- Stops the sliding contact carrier of a transfer switch at one end of its 20 mm stroke.
- The carrier arrives with 1 J and must stop within 2 mm. It has only 2.5 mm of overrun, and 0.3 of that is the gap before it touches.
- Its striking face is 18 mm wide and taller than the nest described below.
- The nest is formed by two moulded deck halves, closed over the part. At their joint it measures 24.3 mm across the carrier and 6.3 along the stroke. It tapers to 24 x 6 at its two ends, 10 mm to each side of the joint.
- The channel through which the carrier comes is 18.6 mm wide. It reaches 16 mm to each side of the joint and runs on to the back of the nest, so 6 mm stays open beyond each of the nest's two ends.
- Each one takes 6,000 blows, in warm air with ozone from the switching arcs.
- Yearly need: 48,000.

One joule in 2 mm is a mean force of 500 N, and about 1 kN at the end if the force rises evenly. A plain rubber pad does this without any moving part.

- **Material:** HNBR of 70 Shore A, which stands ozone and warmth better than ordinary nitrile rubber.
- **Thickness:** 6 mm, so the 2 mm stop squeezes it by a third. With the 0.3 mm gap the carrier overruns by 2.3 mm, inside its 2.5.
- **Face:** 24 x 20 mm. The carrier strikes 18 x 20 = 360 mm² of it, which at 1 kN is 2.8 MPa.
- **Room to bulge:** rubber keeps its volume, so a 2 mm squeeze pushes out 2 x 360 = 720 mm³. The channel beyond the nest's two ends, 4 mm long when the carrier stops, has room for about 2 x 18 x 6 x 4 = 864 mm³.
- **Holding:** the pad is 5.4 mm wider than the channel. About 2.7 mm on each side lies behind the channel's walls, so the closed deck traps it without glue.

The outline is a rectangle with 1 mm corners, constant through the thickness, so a steel-rule die cuts it from 6 mm sheet.

The part in FreeCAD (millimetres):

```python
"""Buffer. A pad of 70 Shore A, trapped between base and cover at each end of the carrier's channel."""

import FreeCAD as App
import Part
from FreeCAD import Vector

ROOT = 1
BUFFER_T = 6
BUFFER_W = 24
BUFFER_H = 20

buffer = Part.makeBox(BUFFER_H, BUFFER_W, BUFFER_T, Vector(-BUFFER_H / 2, -BUFFER_W / 2, 0))
upright = [e for e in buffer.Edges if e.BoundBox.ZLength > BUFFER_T / 2]
buffer = buffer.makeFillet(ROOT, upright)

result = buffer
Part.show(result)
```
